Please design the block of a pneumatic speed-control plate, clamped between valve and actuator. We need 3,000 a year. From its centre, x runs lengthwise and z up.

- Both faces: ports at x ±12; M5 screws through (12, 16) and (-12, -16), 4 kN each; coding pins M5 at (0, 16), the actuator's 2.5 proud, ours screwed into the valve side.
- Actuator side: we supply 15 x 2.5 O-rings against a flat face. Valve side: its rings, same size, need flat lands.
- A throttle insert enters each end: 1 mm O-ring on a 10.4 root, shoulder at x 28, M11 x 0.75 thread to x 20.5, 7.5 flange from x 12.8 to 12, needle tip to x 11.1. A 13 mm knob, 14 over its knurl, starts at x 32.5.
- A loose ring, 10.1 outside, must seat level with the flange at x 12.8 and lift 1 mm outward. Valve air arrives inboard of it and leaves outboard, through 19 mm² or more.

Proof pressure is 15 bar. Room: 25 thick, 45 high.

Two separate stepped bores must fit between two sealing faces. I saw slices from 64 x 40 extruded 6061-T6, mill both faces, bore from the ends and anodise. Casting dies wouldn't pay at 3,000.

Each bore starts at 12 mm, which squeezes the O-ring 20%, and has a 20° lead-in. The M11 thread follows, then a 12 mm chamber. The chamber's floor at x 12.8 meets a 9 mm bore, so the loose ring overlaps it by 0.55. The drill points leave 3.8 mm between channels.

Air enters by a 6.5 mm hole at x 8.6 and leaves by a 5 mm hole at x 17, 19.6 mm². A 13.5 mm pocket and a 19.6 mm recess link these to the port centres. The recess is 1.9 deep, squeezing the face ring 24%.

At 20 mm thick, the chamber keeps 1.5 mm under the pocket and 2.1 under the recess, or about 1.5 at the dimple in the recess floor. The coding hole is 3 deep, and the opposite one is tapped M5.

The model, in FreeCAD:

```python
"""Body."""

import FreeCAD as App
import Part
from FreeCAD import Vector
from math import radians, tan


def flare(length, angle):
    """What a cone gains in diameter, at so many degrees a side."""
    return 2 * length * tan(radians(angle))


LENGTH, THICK, HEIGHT, CORNER_R = 64, 20, 40, 1
END = LENGTH / 2
EDGE = 0.2  # broken edges
CARBIDE_POINT = 140
SPOT_POINT = 120
PORT_X, BOLT_Z, BOLT_HOLE_D = 12, 16, 5.5
RECESS_D, RECESS_DEPTH = 19.6, 1.9  # grips the O-ring's rim, and squeezes it 24% when mounted
CODING_DEPTH, DIMPLE_D = 3, 2.8
AIR_D, OUTLET_X = 5, 17
INLET_D, INLET_X, POCKET_D, POCKET_DEPTH = 6.5, 8.6, 13.5, 2.5  # ports of the valve face
PIN_TAPPED, PIN_DRILLED = 7.5, 10
MOUTH_D = 12
MOUTH_DEPTH = 4  # the cartridge's shoulder
MOUNT_D = 11
MOUNT_DEPTH = 12
CHAMBER_D, CHECK_DEPTH = 12, 19.2  # undercut round the check seal; its floor is the seal's outer seat
BORE_D, BORE_DEPTH, PILOT_D, PILOT_DEPTH = 9, 27.5, 8.8, 28.5
LEAD_L, LEAD_ANGLE = 1, 20  # their lead-ins, ISO 3601-2
LEAD_FLARE = flare(LEAD_L, LEAD_ANGLE)
SCREW_D = 5
SCREW_PITCH = 0.8
X, Y, Z = Vector(1, 0, 0), Vector(0, 1, 0), Vector(0, 0, 1)


def point_length(d, angle):
    return d / 2 / tan(radians(angle / 2))


def pair(x, z=0):
    return [(x, z), (-x, -z)]


def drilled(d, depth, mouth):
    """A blind hole below z = 0 that ends in the drill's point.

    mouth holds the (diameter, depth) corners of its wider part, from the top down.
    """
    corners = mouth + [(d, mouth[-1][1]), (d, depth), (0, depth + point_length(d, CARBIDE_POINT))]
    points = [Vector(0, 0, 0)] + [Vector(diameter / 2, 0, -z) for diameter, z in corners]
    # A corner may repeat where the mouth already has the drill's diameter
    points = [p for i, p in enumerate(points) if i == 0 or (p - points[i - 1]).Length > 1e-6]
    profile = Part.Face(Part.makePolygon(points + [points[0]]))
    return profile.revolve(Vector(0, 0, 0), Z, 360)


def placed(hole, point, outward):
    """The hole with its mouth at the point of a face that looks outward."""
    return hole.transformed(App.Placement(point, App.Rotation(Z, outward)).toMatrix())


actuator_y = -THICK / 2
valve_y = THICK / 2
coding_hole = drilled(BOLT_HOLE_D, CODING_DEPTH, [(BOLT_HOLE_D + 2 * EDGE, 0), (BOLT_HOLE_D, EDGE)])
pin_hole = drilled(
    SCREW_D - SCREW_PITCH,
    PIN_DRILLED,
    [(SCREW_D + 2 * EDGE, 0), (SCREW_D, EDGE), (SCREW_D, PIN_TAPPED)],
)
end_hole = drilled(
    PILOT_D,
    PILOT_DEPTH,
    [
        (MOUTH_D + LEAD_FLARE, 0),
        (MOUTH_D, LEAD_L),
        (MOUTH_D, MOUTH_DEPTH),
        (MOUNT_D, MOUTH_DEPTH),
        (MOUNT_D, MOUNT_DEPTH),
        (CHAMBER_D, MOUNT_DEPTH),
        (CHAMBER_D, CHECK_DEPTH),
        (BORE_D, CHECK_DEPTH),
        (BORE_D, BORE_DEPTH),
    ],
)

body = Part.makeBox(LENGTH, THICK, HEIGHT, Vector(-END, -THICK / 2, -HEIGHT / 2))
body = body.makeFillet(CORNER_R, [e for e in body.Edges if e.BoundBox.YLength > THICK / 2])

# Screw holes, O-ring recesses and port pockets
cuts = []
for x, z in pair(PORT_X, BOLT_Z):
    cuts.append(Part.makeCylinder(BOLT_HOLE_D / 2, THICK, Vector(x, actuator_y, z), Y))
for x, z in pair(PORT_X):
    cuts.append(Part.makeCylinder(RECESS_D / 2, RECESS_DEPTH, Vector(x, actuator_y, z), Y))
    cuts.append(Part.makeCylinder(POCKET_D / 2, POCKET_DEPTH, Vector(x, valve_y, z), -Y))
body = body.cut(cuts)
rims = [e for e in body.Edges if abs(abs(e.CenterOfMass.y) - THICK / 2) < 1e-4]
body = body.makeChamfer(EDGE, rims)

# Air holes, dimples and coding holes
cuts = []
for x, z in pair(OUTLET_X):
    cuts.append(Part.makeCylinder(AIR_D / 2, THICK / 2, Vector(x, actuator_y, z), Y))
cuts.append(placed(coding_hole, Vector(0, actuator_y, BOLT_Z), -Y))
for x, z in pair(PORT_X):
    floor = Vector(x, actuator_y + RECESS_DEPTH, z)
    cuts.append(Part.makeCone(DIMPLE_D / 2, 0, point_length(DIMPLE_D, SPOT_POINT), floor, Y))
for x, z in pair(INLET_X):
    cuts.append(Part.makeCylinder(INLET_D / 2, THICK / 2, Vector(x, valve_y, z), -Y))
cuts.append(placed(pin_hole, Vector(0, valve_y, BOLT_Z), Y))
body = body.cut(cuts)

# Cartridge bores
body = body.cut([placed(end_hole, X * (side * END), X * side) for side in (1, -1)])

result = body
Part.show(result)
```
